A coil spring presses a stacker's drive wheel to the floor. This part passes the force of an adjusting screw into the spring's upper end.

- Datum: the spring's axis and its ground upper end.
- The spring is 80 mm outside and 56 mm inside.
- An M16 screw comes down on the axis and pushes with up to 5.1 kN. It turns during adjustment; the spring does not.
- When the screw is backed off, the part must stay on the spring, and the screw must find its centre again.
- A lock nut hangs 32 mm above the spring's end. Leave 20 mm below it for backing off.
- Floor dust and damp; 200 a year.

Every interface is round and on one axis, so I turn the cup from S355 bar and zinc plate it.

A flange 80 mm across and 10 mm thick covers the spring's end. It leaves 22 mm below the lock nut. A 53 mm pilot reaches 16 mm into the coil with 1.5 mm of clearance all round, so the cup cannot slide off when the load is released. A 3 mm chamfer leads it in.

The spring presses on a mean diameter of 68 mm, 7.5 mm outside the pilot. That bends the flange with 5.1 kN × 7.5 mm over a 166 mm circumference, about 14 MPa.

On top, a sink 17 mm across and 3 mm deep holds the M16 tip on centre. The tip's flat end is about 13.5 mm across and turns on the sink's floor at about 36 MPa, so no separate thrust washer is needed.

With the drive wheel hanging, the backed-off screw leaves the sink, and the cup can then sit 3 mm off centre: 1.5 mm on the spring, and 1.5 mm with the spring on its lower pilot. A sharp-edged sink would catch the tip only up to 1.75 mm off. So the sink's mouth has a 2 mm × 45° chamfer, 21 mm across at the top, which catches the tip up to 3.75 mm off. The 0.75 mm to spare covers the 0.5 mm by which the drive's links draw the hanging spring aside. Below the chamfer, 1 mm of straight wall keeps the tip within 0.75 mm of centre.

The part in build123d (millimetres):

```python
"""Spring cup."""

import math
from build123d import *

CLEAR = {3: 3.4, 5: 5.5, 6: 6.6, 8: 9, 10: 11, 12: 13.5, 16: 17}  # clearance holes
SPRING_D = 80
SPRING_WIRE = 12
SPRING_PILOT, CUP_T, CUP_SINK = (SPRING_D - 2 * SPRING_WIRE - 3, 16), 10, 3
CUP_LEAD = 2  # chamfer round the sink's mouth
UP = (0, 0, 1)
DOWN = (0, 0, -1)
FORE = (1, 0, 0)
NEAR = (0, -1, 0)
CUT = Mode.SUBTRACT


def outline(plane, corners):
    """A closed sketch through corners (u, v) or (u, v, radius)."""
    spots, legs = [Vector(c[0], c[1]) for c in corners], []
    for k, (corner, spot) in enumerate(zip(corners, spots)):
        back, on = (spots[k - 1] - spot).normalized(), (spots[(k + 1) % len(spots)] - spot).normalized()
        radius, half = corner[2] if len(corner) > 2 else 0, math.acos(max(back.dot(on), -1)) / 2
        reach = radius / math.tan(half)
        legs.append((spot + back * reach, spot + (back + on).normalized() * (radius / math.sin(half) - radius) if radius else None, spot + on * reach))
    with BuildSketch(plane) as sketch:
        with BuildLine():
            for (start, middle, end), following in zip(legs, legs[1:] + legs[:1]):
                if middle is not None:
                    ThreePointArc(start, middle, end)
                if (following[0] - end).length > 1e-6:
                    Line(end, following[0])
        make_face()
    return sketch.sketch


def turned(profile, mode=Mode.ADD, place=Location()):
    """A profile of (radius, z) revolved about the z axis of a place."""
    revolve(place * outline(Plane.XZ, profile), axis=Axis.Z.located(place), mode=mode)


def at(point, way=UP, across=None):
    """A place whose z axis points along way."""
    return Location(Plane(point, x_dir=across or (FORE if abs(way[0]) < 0.9 else NEAR), z_dir=way))


def rounds(d, points, way, length, mode=Mode.ADD):
    with Locations(*[at(p, way) for p in points]):
        Cylinder(d / 2, length, align=(Align.CENTER, Align.CENTER, Align.MIN), mode=mode)


def holes(d, points, way, depth):
    rounds(d, points, way, depth, CUT)


r, high, rim = SPRING_PILOT[0] / 2, SPRING_PILOT[1], SPRING_D / 2
with BuildPart() as cup:  # the jacking screw's tip stands in its sink
    turned([(0, -high), (r - 3, -high), (r, 3 - high), (r, 0), (rim, 0), (rim, CUP_T - 1), (rim - 1, CUP_T), (0, CUP_T)])
    holes(CLEAR[16], [(0, 0, CUP_T)], DOWN, CUP_SINK)
    sink = CLEAR[16] / 2
    turned([(0, CUP_T - CUP_LEAD), (sink, CUP_T - CUP_LEAD), (sink + CUP_LEAD, CUP_T), (0, CUP_T)], CUT)  # catches the tip when the cup sits off centre

result = cup.part
```
